Two a year are needed of a side support for the cable ribbon of a robot arm. The ribbon, 36 mm wide and 3.2 mm thick, runs with its mid-plane 8 mm in front of an upright panel. Take the lower of two M3 threads in that panel as datum; the other is 32 mm above. The ribbon comes from the left with its middle 34 mm above the datum, turns down 36 mm to the right of it, and goes on to 102 mm below. It must be tied down on its way. Socket flanges begin 63 mm above the datum. The shoulder's solid flank lies 15 mm to the left, from 38 mm below the datum downward. The ties pull with no more than 20 N, in dust and deep cold.

The ribbon needs a backing that follows its turn, in one plane, so a flat plate does: 3 mm of 7075 aluminium, laser-cut, screwed to the panel's front through two 3.4 mm holes. The ribbon's back then runs 3.4 mm in front of it, without rubbing. At each tie a 3 mm silicone foam pad must go between them, or the tie draws the ribbon onto the plate. The model still lacks these pads.

The upper part starts 7 mm left of the screws and ends 50 mm above the datum, 13 mm short of the sockets. Below the screws the plate steps to the right and continues as a 58 mm wide leg, down to 85 mm. The step keeps it 27 mm off the shoulder's flank, and the leg still covers the whole ribbon.

Two windows of 8 x 18 mm in the leg are meant for the ties. They reach from 56 to 64 mm right of the datum and the ribbon from 18 to 54. With windows behind the ribbon, say from 32 to 54 mm, a tie through a window and round the leg's left edge would slant back under the ribbon and drag it sideways. Here the tie passes 2 mm beside the ribbon, with solid plate behind the ribbon's whole width, and 6 mm of plate stays outside the window. All outer corners are rounded by 4 mm and the windows' by 3, in the plate's plane. The ties bend over the cut edges, which the laser leaves square and which would chafe them: the edges of outline and windows are therefore also rounded by 0.5 mm, on both faces, by hand after cutting.

CAD program (build123d, mm):

```python
"""Flex support, seen from the front: x runs to the right, y up, and z = 0 lies on the panel. The datum, the lower thread, is at (86, 38)."""

import math
from build123d import *

CLEAR = {3: 3.4, 4: 4.5, 5: 5.5, 6: 6.6, 8: 9, 10: 11, 12: 13.5}
FRAME_T = 3
SUPPORT_SCREWS = ((86, 38), (86, 70))
DOWN = (Align.CENTER, Align.CENTER, Align.MAX)


def on_top(points, z):
    """Places on a face that looks up."""
    return [Pos(x, y, z) for x, y in points]


def outline(points, radius=0, big=()):
    """A polygon with rounded corners; big gives (corner, radius) for those that are rounder."""
    with BuildSketch(mode=Mode.PRIVATE) as shape:
        with BuildLine():
            Polyline(*points, close=True)
        make_face()
        radii = {p: radius for p in points} | dict(big)
        for r in sorted(set(radii.values()) - {0}):
            fillet([v for v in shape.vertices() if any(radii[p] == r and math.dist(p, (v.X, v.Y)) < 1e-6 for p in radii)], r)
    return shape.sketch if shape.sketch.face().normal_at().Z > 0 else Sketch([-shape.sketch.face()])


def drill(places, d, depth):
    with Locations(*places):
        Cylinder(d / 2, depth, align=DOWN, mode=Mode.SUBTRACT)


with BuildPart() as support:
    with BuildSketch():
        add(outline([(79, 26), (98, 26), (98, -47), (156, -47), (156, 76), (125, 88), (79, 88)], 4))
        with Locations((146, -22), (146, 2)):  # windows for the harness ties, beside the ribbon
            RectangleRounded(8, 18, 3, mode=Mode.SUBTRACT)
    extrude(amount=FRAME_T)
    rims = support.edges().group_by(Axis.Z)
    fillet(rims[0] + rims[-1], 0.5)  # the ties bend over these edges
    drill(on_top(SUPPORT_SCREWS, FRAME_T), CLEAR[3], FRAME_T)

result = support.part
```
